- Soft-mounted carrier for a drone's camera gimbal, lying between the frame's two skins.
- Datum: rotor centre, +y to the nose, mm. Points repeat at -x.
- Four rubber balls below it, with 7 mm necks grooved for a 2 mm plate, at (33,298) and (19,378).
- The gimbal's post bolts up from below with M3 screws at (10,267). No spanner reaches the top side.
- The frame's opening below narrows to 48 wide at y = 291 to 305. If all the balls tear, the camera must stay aboard.
- Room: x = 44 at y = 335, x = 34 at y = 392, and y = 405 at the nose.
- Load: rated 0.94 kg, centred near y = 340; in a 20 g landing, 184 N. The present gimbal and camera weigh 0.47 kg.
- Ventilated body, outdoors; 60 a year.

The load hangs well ahead of its screws, so the plate bends hard in two places. At the screws it sees 184 N x 73 mm = 13.4 N m, on 48 mm of width between holes. At the rear balls it sees 184 N x 42 mm = 7.7 N m, and beside the two 7 mm holes 30 mm is left in all. At 2 mm thick, the two places reach about 420 and 390 MPa. 7075-T6 yields near 500, so the plate carries the rated load, and the present 0.47 kg at half these stresses. This sets its rear corners at x = 25, and the cut-out's corners by the rear balls at x = 20. With them at x = 17.5 and 24, only 36 and 22 mm would be left, and at about 550 and 525 MPa the plate would stay bent after such a landing. I laser cut it, tumble it and anodise it.

The outline is a ring that joins the four balls and the two screws. It is widest at the rear balls, 84 mm at y = 295, and 52 at the nose. The middle is cut out, as little load crosses it.

The 84 mm width also makes it safe: the opening below is 48 mm wide there, so the plate lands on the frame if the balls tear.

The screw holes are 4.2 mm and take pressed-in M3 nuts, so the gimbal comes off from below with one key.

CAD program (OpenSCAD, mm):

```openscad
// Payload plate. It rests on its dampers between the frame's plates, and can't pass the window under it.

$fn = 96;

CLINCH_HOLE = 4.2;
ISOLATORS = [[33, 298], [19, 378]];
PAYLOAD_T = 2;
PAYLOAD_DAMPER = [16, 12, 1.4, 7, PAYLOAD_T];  // 4 x 1.5 N/mm under 0.47 kg: 18 Hz
POST_Y = 284;
POST_FOOT = 24;
POST_SCREWS = [[-10, 267], [10, 267]];
eps = 0.01;

function flipped(points) = [for (p = points) [-p[0], p[1]]];

function both(points) = concat(points, flipped(points));

// A closed outline from its right half.
function around(half) =
    concat(half, flipped([for (i = [len(half) - 1 : -1 : 0]) half[i]]));

// The face within points, its corners rounded.
module outline(points, radius = 0) {
    offset(r = radius) offset(delta = -radius) polygon(points);
}

x0 = ISOLATORS[0][0];
y0 = ISOLATORS[0][1];
x1 = ISOLATORS[1][0];
y1 = ISOLATORS[1][1];

module plate() {
    difference() {
        // The corners leave 48 mm of width at the screws and 30 mm at the rear balls, for a 20 g landing
        linear_extrude(PAYLOAD_T)
            outline(around([[x1 + 7, y1 + 8], [x0 + 9, y0 - 3], [x0 - 8, POST_Y - POST_FOOT]]), 5);
        translate([0, 0, -eps])
            linear_extrude(PAYLOAD_T + 2 * eps) {
                outline(around([[x1 - 7, y1 - 6], [x0 - 13, y0], [10, POST_Y + 2]]), 5);
                for (p = both(ISOLATORS))
                    translate(p) circle(d = PAYLOAD_DAMPER[3]);
                for (p = POST_SCREWS)
                    translate(p) circle(d = CLINCH_HOLE);
            }
    }
}

plate();
```
